A servo motor hangs from this end piece, which also locates its front bearing against about 1,100 N across, 300 N toward the rear and a torque of 34 N m, at up to 115 °C. Measured from the mounting face at z = 0, rearward positive, the machine offers a 110 mm pilot recess 3.5 mm deep and four bolts for 10 mm holes on a 130 mm circle at the diagonals; the bearing, 62 mm across, lies from z = 9 to 26 and must not shift either way; the housing begins at z = 12 with a 100 mm bore and M5 threads at radius 60, 15 degrees either side of each diagonal. The winding starts at z = 30 between 53 and 100 mm diameter, the width limit is 126 mm, the housing joint must keep dust out, and 6,000 are made a year.

Pockets, notches and ribs would be slow to mill, and the volume carries a die, so this is an A380 casting. Pilot, mounting face and bearing seat are turned in one chucking, which keeps them true to each other.

The bearing rests on a rear lip with a 55 mm bore, which takes the inward thrust. In front, a 65 mm groove takes a circlip, with room for a shim. The hub ends at z = 29, 1 mm short of the winding.

The body screws must not touch the machine. Their heads sit in open notches 7.5 mm deep, 2.5 mm below the mounting face, on 4.5 mm of metal. The notches nick the pilot by about half a millimetre in eight places, and I accept that.

The 7 mm spigot has an O-ring groove. Four pockets in front leave a 4 mm web, so the casting has no heavy mass between hub and rim.

The model, in build123d:

```python
"""Front flange."""

import functools
import math
from build123d import *

SQUARE = 114
HALF = SQUARE / 2
STOCK = 0.5  # on the machined faces of the die castings
LEAD_IN = 0.5
FLANGE_T, FLANGE_CORNER = 12, 6
BOLT_CIRCLE, BOLT_HOLE = 130, 10
PILOT_D, PILOT_H, PILOT_BORE = 110, 2.7, 98
NOSE_D = 75
POCKET_FLOOR, WEB = 7, 4
SPOKE_W, SPOKE_TOP = 18, -0.5
BODY_SCREW_CIRCLE = 120
FRONT_SCREW_TURNS = [corner + side for corner in (45, 135, 225, 315) for side in (-15, 15)]
NOTCH_DEPTH, NOTCH_R, NOTCH_FROM, NOTCH_TO, NOTCH_SLANT = 7.5, 5.5, 19, 36, 50
FRONT_HUB_D, FRONT_LIP_BORE, FRONT_LIP_T = 71, 55, 3
SPIGOT_L, SPIGOT_WALL, SPIGOT_PLAY = 7, 4, 0.06
RIB_T, RIM_CORE, RIM_CORE_D = 3, (52.2, 17), 4.5
GLAND_DEPTH = 1.2
GLAND_W = 2
FRONT_BORE = 100
FRONT_BEARING, FRONT_BEARING_AT = (25, 62, 17, 36.6), 9  # 6305
COLLAR_AT = FRONT_BEARING_AT + FRONT_BEARING[2]
BORE_CLIP_T, BORE_CLIP_GROOVE, BORE_CLIP_SLOT = 2, 65, 2.15  # DIN 472
BORE_SHIM = (62, 50, 1)
BORE_CLIP_AT = FRONT_BEARING_AT - BORE_SHIM[2] - BORE_CLIP_T
CLEARANCE = {3: 3.4, 4: 4.5, 5: 5.5}
ON_BASE = (Align.CENTER, Align.CENTER, Align.MIN)


def turned(x, y, degrees):
    c, s = math.cos(math.radians(degrees)), math.sin(math.radians(degrees))
    return x * c - y * s, x * s + y * c


def polar(radius, degrees):
    return turned(radius, 0, degrees)


def lean(height, degrees):
    return height * math.tan(math.radians(degrees))


BOLTS = [polar(BOLT_CIRCLE / 2, a) for a in (45, 135, 225, 315)]
FRONT_SCREWS = [polar(BODY_SCREW_CIRCLE / 2, a) for a in FRONT_SCREW_TURNS]


def outline(corners, plane=Plane.XY):
    """A sketch through corners (x, y) or (x, y, radius)."""
    with BuildSketch() as sketch:
        with BuildLine():
            Polyline(*[c[:2] for c in corners], close=True)
        make_face()
        for corner in corners:
            if len(corner) > 2:
                fillet(sketch.vertices().sort_by_distance((*corner[:2], 0))[0], corner[2])
    face = sketch.face()
    return plane * (face if face.normal_at().Z > 0 else -face)


def section(corners):
    """Half the section of a round piece, through corners (radius, z)."""
    return outline(corners, Plane.XZ)


def drafted(sketch, height, angle):
    """A sketch drawn out along Z by height, up or down, with walls that lean in by angle."""
    base = Plane((0, 0, sketch.center().Z), z_dir=(0, 0, height))
    with BuildPart() as body:
        extrude(sketch, abs(height), dir=base.z_dir)
        draft([f for f in body.faces() if abs(f.normal_at().Z) < 0.5], base, angle)
    return body.part


def both_sides(corners):
    return corners + [(-c[0], *c[1:]) for c in reversed(corners)]


def top_and_bottom(corners):
    return [(c[0], -c[1], *c[2:]) for c in reversed(corners)] + corners


@functools.cache
def flange_casting():
    """The front flange as it leaves the die, parted at its rear face."""
    face, nose, back = -STOCK, -PILOT_H - STOCK, FLANGE_T + STOCK
    seat, hub_end, web_back = FRONT_BEARING[1] / 2, COLLAR_AT + FRONT_LIP_T, POCKET_FLOOR + WEB
    spigot, spigot_end = FRONT_BORE / 2, FLANGE_T + SPIGOT_L
    inner = spigot - SPIGOT_WALL
    with BuildPart() as pockets:
        revolve(section([(NOSE_D / 2, nose), (PILOT_BORE / 2, nose), (PILOT_BORE / 2 - 0.5, POCKET_FLOOR, 1.5), (NOSE_D / 2 + 0.5, POCKET_FLOOR, 1.5)]), Axis.Z)
        with BuildSketch(Plane.XY.offset(SPOKE_TOP)):
            with PolarLocations((NOSE_D + PILOT_BORE) / 4, 4, 45):
                Rectangle(SPOKE_W, SPOKE_W)
        extrude(amount=FLANGE_T, taper=-4, mode=Mode.SUBTRACT)
    with BuildPart() as casting:
        add(drafted(outline(both_sides(top_and_bottom([(HALF, HALF, FLANGE_CORNER)])), Plane.XY.offset(back)), face - back, 1.3))
        Cylinder(spigot, 4 * FLANGE_T, mode=Mode.SUBTRACT)
        revolve(section([
            (seat - 0.3, nose), (PILOT_D / 2 + 0.3, nose), (PILOT_D / 2 + STOCK, face), (spigot + 0.6, back),
            (spigot + 0.3, spigot_end), (inner + 0.5, spigot_end), (inner, web_back, 1.5), (FRONT_HUB_D / 2 + 0.8, web_back, 1.5),
            (FRONT_HUB_D / 2, hub_end, 1), (FRONT_LIP_BORE / 2, hub_end), (FRONT_LIP_BORE / 2 + 0.3, COLLAR_AT - STOCK), (seat - 1, COLLAR_AT - STOCK)]), Axis.Z)
        add(pockets.part, mode=Mode.SUBTRACT)
        # Spokes, ear roots and rim are cored out from behind, and ribs tie the bearing hub to the spigot
        with BuildSketch(Plane.XY.offset(back), mode=Mode.PRIVATE) as hollows:
            with PolarLocations((FRONT_HUB_D / 2 + inner) / 2 + 0.4, 4, 45):
                SlotOverall(SPOKE_W - 4, 8.5, rotation=90)
            with PolarLocations(spigot + 4.6, 4, 45):
                SlotOverall(SPOKE_W - 2, 6, rotation=90)
            with PolarLocations(0, 4):
                with Locations(*top_and_bottom([RIM_CORE])):
                    Circle(RIM_CORE_D / 2)
        for hollow in hollows.sketch.faces():
            add(drafted(hollow, SPOKE_TOP + WEB - back, 3), mode=Mode.SUBTRACT)
        with BuildSketch(Plane.XY.offset(web_back - 1)):
            with PolarLocations((FRONT_HUB_D / 2 + inner) / 2 + 0.5, 4):
                Rectangle(inner - FRONT_HUB_D / 2 + 3, RIB_T + 0.5)
        extrude(amount=spigot_end - web_back - 1, taper=3)
        # Open notches for the heads of the eight body screws
        rise = NOTCH_TO - NOTCH_FROM
        notch = [(HALF + lean(2, NOTCH_SLANT), NOTCH_FROM - 2), (HALF + lean(2, NOTCH_SLANT), NOTCH_TO), (HALF - lean(rise, NOTCH_SLANT), NOTCH_TO, NOTCH_R)]
        for turn in (0, 90, 180, 270):
            for side in (1, -1):
                corners = [(*turned(c[0], side * c[1], turn), *c[2:]) for c in notch]
                add(drafted(outline(corners, Plane.XY.offset(NOTCH_DEPTH)), nose - NOTCH_DEPTH, -1.5), mode=Mode.SUBTRACT)
        with Locations(*[(x, y, face) for x, y in BOLTS]):
            Cone(BOLT_HOLE / 2 - 0.3, BOLT_HOLE / 2 - 0.9, back - face, align=ON_BASE, mode=Mode.SUBTRACT)
    return casting.part


def spigot_line(diameter, root, way):
    """A spigot with its O-ring groove and lead-in, as (radius, z) from its root to its tip."""
    r, groove = (diameter - SPIGOT_PLAY) / 2, diameter / 2 - GLAND_DEPTH
    near, far = (SPIGOT_L - GLAND_W) / 2, (SPIGOT_L + GLAND_W) / 2
    line = [(r, 0), (r, near), (groove, near), (groove, far), (r, far), (r, SPIGOT_L - 2 * LEAD_IN), (r - LEAD_IN, SPIGOT_L)]
    return [(radius, root + way * z) for radius, z in line]


seat, pilot, out = FRONT_BEARING[1] / 2, PILOT_D / 2, -2 * PILOT_H
clip_from, clip_to = BORE_CLIP_AT, BORE_CLIP_AT + BORE_CLIP_SLOT
with BuildPart() as flange:
    add(flange_casting())
    # Mounting face, pilot, seat for a 25 x 62 x 7 shaft seal, circlip groove and bearing seat
    revolve(section([
        (0, out), (SQUARE, out), (SQUARE, 0), (pilot, 0), (pilot, LEAD_IN - PILOT_H), (pilot - LEAD_IN, -PILOT_H),
        (seat + 1, -PILOT_H), (seat, 1.5 - PILOT_H), (seat, clip_from), (BORE_CLIP_GROOVE / 2, clip_from),
        (BORE_CLIP_GROOVE / 2, clip_to), (seat, clip_to), (seat, COLLAR_AT), (0, COLLAR_AT)]), Axis.Z, mode=Mode.SUBTRACT)
    revolve(section([(SQUARE, FLANGE_T), *spigot_line(FRONT_BORE, FLANGE_T, 1), (SQUARE, FLANGE_T + SPIGOT_L + 1)]), Axis.Z, mode=Mode.SUBTRACT)
    with Locations(*[(x, y, FLANGE_T) for x, y in BOLTS]):
        Hole(BOLT_HOLE / 2, FLANGE_T)
    with Locations(*[(x, y, FLANGE_T) for x, y in FRONT_SCREWS]):
        Hole(CLEARANCE[5] / 2, FLANGE_T)

result = flange.part
```
